One half of an arm that carries a touch screen; the halves meet on a vertical plane. Coordinates: x from the swivel axis, y above the bench; mm.
- Swivel: a steel tongue 36 wide, 16 thick and 24 high from y 811, centred in the arm, with M5 threads at x ±11.5, y 823.
- Screen joint at x 424, y 716: a 12 mm axle in a flanged bush, 14 outside, 9 long, flange 20. A 5 mm pin at radius 13, at rest 96° from x toward y, must be stopped 15° below and 40° above that angle. A 25 mm disc spring and a nut sit inside.
- A 2.4 mm cable runs hidden from tongue to axle.
- Machine heads below reach y 840 between x 246 and 285.
- A 100 N pull along the arm at the screen joint.
- 200 a year.

A hidden cable and an enclosed nut call for a split arm. This half is sand cast in A356, since a pattern is all that 200 a year will pay for, and then milled where it mates.

From the swivel the arm runs level, climbs over the heads and hangs down to the joint. It is 13 deep, 11 at the tip. The upper part is hollowed 9 deep, leaving a 4 mm face, and a channel 5 by 5 leads the cable down the solid part.

The narrowest place is the neck near y 911, about 17 wide and 26 thick with both halves. There 100 N × 195 gives 16 MPa.

An 8 deep pocket takes half the tongue. The barrel has a 14 mm bush seat, a 27 mm recess, 2.2 deep, for the spring, and a 4 deep arc groove that stops the pin. Seven M3 threads join the other half. Sides have 1.5° of draft.

The part in build123d (millimetres):

```python
"""Arm right."""

import math
from functools import cache
from build123d import *

LEAD_IN = 0.4  # chamfer of seats, bores and shaft ends
PITCH = {2.5: 0.45, 3: 0.5, 4: 0.7, 5: 0.8, 6: 1, 8: 1.25}
CLEAR = {2.5: 2.9, 3: 3.4, 4: 4.5, 5: 5.5, 6: 6.6}
ARM_HALF = 13
ARM_TIP_HALF = 11
ARM_PARTING = 10
ARM_DRAFT = 1.5
ARM_BEVEL = 15
ARM_LOW, TILT_X, TILT_Z, BARREL_R, BARREL_RIGHT = 811, 424, 716, 18, 11
ARM_OUTLINE = [(-28, ARM_LOW, 0), (196, ARM_LOW, 70), (252, 876, 150), (307, 922, 5), (316, 880, 100), (346, 828, 150), (412, 760, 70), (414, TILT_Z, 0), (434, TILT_Z, 0), (432, 768, 90), (363, 840, 130), (324, 910, 120), (322, 995, 4), (272, 950, 160), (130, 886, 500), (-28, 850, 14)]
ARM_HOLLOW = [(32, 816, 4), (193, 816, 70), (248, 880, 150), (314, 935, 6), (312, 966, 4), (274, 945, 160), (131, 881, 500), (32, 858, 4)]
ARM_CHANNEL = [(300, 936), (314.5, 932), (321, 882), (350, 832), (402, 781), (417.5, 752), (419.5, TILT_Z + 8)]
ARM_SCREWS = [(100, 817), (130, 879.5), (205, 834), (268, 941), (316.5, 975), (355, 839), (427, 750)]
HOLLOW_DEPTH = 9
CHANNEL_W = 5
TONGUE_W, TONGUE_T, TONGUE_H, TONGUE_HOLES = 36, 16, 24, (-11.5, 11.5)
GROOVE_DEPTH = 4
AXLE_BUSH = (12, 14, 9, 20, 1)
AXLE_SINK = 0.7
TILT_RANGE, TILT_PIN_R, TILT_PIN, TILT_GROOVE_W = (-15, 40), 13, 5, 6
NUT_ROOM = 27
NUT_FLOOR = 2.2
TILT = 6
LOW = (Align.CENTER, Align.CENTER, Align.MIN)
UP = (0, 0, 1)
DOWN = (0, 0, -1)


def tan(degrees):
    return math.tan(math.radians(degrees))


def facing(way, *points):
    """Places at these points whose z points that way."""
    return [Location(Plane(point, z_dir=way)) for point in points]


def level(z, points, way=UP):
    return facing(way, *[(x, y, z) for x, y in points])


def outline(corners):
    """A flat outline through corners (x, y, radius)."""
    points, ends = [Vector(x, y) for x, y, _ in corners], []
    with BuildSketch() as flat:
        with BuildLine():
            for before, corner, after, (*_, radius) in zip(points[-1:] + points, points, points[1:] + points[:1], corners):
                back, on = (before - corner).normalized(), (after - corner).normalized()
                length = radius / tan(back.get_angle(on) / 2)
                ends.append((corner + back * length, corner + on * length))
                if radius:
                    TangentArc(*ends[-1], tangent=-back)
            for (_, start), (end, _) in zip(ends, ends[1:] + ends[:1]):
                Line(start, end)
        make_face()
    return flat.sketch


def slab(flat, z0, z1, mode=Mode.ADD, taper=0):
    """Extrudes an outline from z0 to z1; with a taper it narrows toward z1."""
    face = (Pos(0, 0, z0) * flat).faces()[0]
    face = face if face.normal_at().Z * (z1 - z0) > 0 else -face
    extrude(face, amount=abs(z1 - z0), taper=taper, mode=mode)


def disc(d, z0, z1, at=((0, 0),), mode=Mode.ADD, taper=0):
    """Round bosses from z0 to z1; with a taper they narrow toward z1."""
    with Locations(*level(z0, at, UP if z1 > z0 else DOWN)):
        if taper:
            Cone(d / 2, d / 2 - abs(z1 - z0) * tan(taper), abs(z1 - z0), align=LOW, mode=mode)
        else:
            Cylinder(d / 2, abs(z1 - z0), align=LOW, mode=mode)


def turned(points):
    """A solid of revolution about z through points (diameter, z)."""
    with BuildPart() as part:
        with BuildSketch(Plane.XZ):
            Polygon(*[(d / 2, z) for d, z in points], align=None)
        revolve(axis=Axis.Z)
    return part.part


def holes(places, d, depth, lead=0):
    """Holes that go in against each place's z, with a 45 degree lead-in or countersink."""
    mouth = [(d + 2 * lead, 0.5), (d + 2 * lead, 0), (d, -lead)] if lead else [(d, 0.5)]
    cutter = turned([(0, -depth), (0, 0.5), *mouth, (d, -depth)])
    with Locations(*places):
        add(cutter, mode=Mode.SUBTRACT)


def pilot_depth(size, depth):
    return depth + math.ceil(3 * PITCH[size])


def tapped(places, size, depth):
    """Blind metric threads with their tap drill."""
    holes(places, size, depth)
    holes(places, size - PITCH[size], pilot_depth(size, depth))


def cast_pocket(face, z0, z1, draft):
    """The sand that forms a pocket, with round corners and a filleted floor."""
    rounded = Face(face.outer_wire().offset_2d(-3).offset_2d(3))
    with BuildPart() as pocket:
        slab(rounded, z0, z1, taper=draft)
        fillet(pocket.faces().sort_by(Axis.Z)[-1 if z1 > z0 else 0].edges(), 2)
    return pocket.part


def groove_ends(radius, play, angle, swing):
    """Where the groove ends for a stop pin that swings so far from this angle."""
    spare = math.degrees(play / 2 / radius)
    return angle + swing[0] + spare, angle + swing[1] - spare


def arc_groove(radius, width, start, end):
    with BuildSketch() as flat:
        with BuildLine(mode=Mode.PRIVATE) as way:
            CenterArc((0, 0), radius, start, end - start)
        SlotArc(way.edge(), width)
    return flat.sketch


TONGUE_Y = ARM_LOW + TONGUE_H / 2
TONGUE_SCREWS, BARREL = [(x, TONGUE_Y) for x in TONGUE_HOLES], [(TILT_X, TILT_Z)]


@cache
def arm_casting(side):
    """side 1: the left half, which lies above z = 0; side -1: the right half, below it."""
    with BuildPart() as arm:
        slab(outline(ARM_OUTLINE), side * ARM_PARTING, 0, taper=ARM_DRAFT)
        slab(outline(ARM_OUTLINE), side * ARM_PARTING, side * ARM_HALF, taper=ARM_BEVEL)
        slim = outline([(330, side * ARM_HALF, 0), (TILT_X + 20, side * ARM_TIP_HALF, 0), (TILT_X + 20, side * 2 * ARM_HALF, 0), (330, side * 2 * ARM_HALF, 0)])
        extrude(Plane.XZ * slim, amount=2000, both=True, mode=Mode.SUBTRACT)
        disc(2 * BARREL_R, side * ARM_PARTING, 0, BARREL, taper=ARM_DRAFT)
        disc(2 * BARREL_R, side * ARM_PARTING, side * ARM_HALF, BARREL, taper=ARM_BEVEL)
        with BuildSketch(mode=Mode.PRIVATE) as hollow:
            add(outline(ARM_HOLLOW))
            with Locations(*ARM_SCREWS[:4]):
                Circle(5, mode=Mode.SUBTRACT)
        add(cast_pocket(hollow.sketch.face(), 0, side * HOLLOW_DEPTH, ARM_DRAFT), mode=Mode.SUBTRACT)
    return arm.part


def tongue_pocket():
    """With the cable's way out of it."""
    mouth = TONGUE_W / 2 + 0.1
    return outline([(-mouth, ARM_LOW - 8, 4.5), (mouth, ARM_LOW - 8, 4.5), (mouth, ARM_LOW + TONGUE_H + 2, 2), (40, ARM_LOW + TONGUE_H + 2, 4.5), (40, 850, 4.5), (-mouth, 846, 4.5)])


def cable_channel():
    with BuildSketch() as channel:
        with BuildLine(mode=Mode.PRIVATE) as way:
            FilletPolyline(*ARM_CHANNEL, radius=14)
        SlotArc(way.wire(), CHANNEL_W)
    return channel.sketch


def arm_half(side):
    add(arm_casting(side))
    slab(tongue_pocket(), 0, side * TONGUE_T / 2, Mode.SUBTRACT)
    slab(cable_channel(), 0, side * CHANNEL_W, Mode.SUBTRACT)
    holes(level(0, TONGUE_SCREWS, (0, 0, -side)), CLEAR[5], ARM_HALF + 1)


TILT_GROOVE = groove_ends(TILT_PIN_R, TILT_GROOVE_W - TILT_PIN, 90 + TILT, TILT_RANGE)


def tilt_groove():
    return Pos(TILT_X, TILT_Z) * arc_groove(TILT_PIN_R, TILT_GROOVE_W, *TILT_GROOVE)


with BuildPart() as arm:
    arm_half(-1)
    tapped(level(0, ARM_SCREWS), 3, 7)
    holes(level(0, BARREL), NUT_ROOM, NUT_FLOOR)
    disc(2 * BARREL_R + 2, -BARREL_RIGHT, -ARM_HALF, BARREL, Mode.SUBTRACT)
    holes(level(-BARREL_RIGHT, BARREL, DOWN), AXLE_BUSH[3] + 1, AXLE_SINK)
    holes(level(AXLE_SINK - BARREL_RIGHT, BARREL, DOWN), AXLE_BUSH[1], BARREL_RIGHT, LEAD_IN)
    slab(tilt_groove(), -BARREL_RIGHT, GROOVE_DEPTH - BARREL_RIGHT, Mode.SUBTRACT)

result = arm.part
```
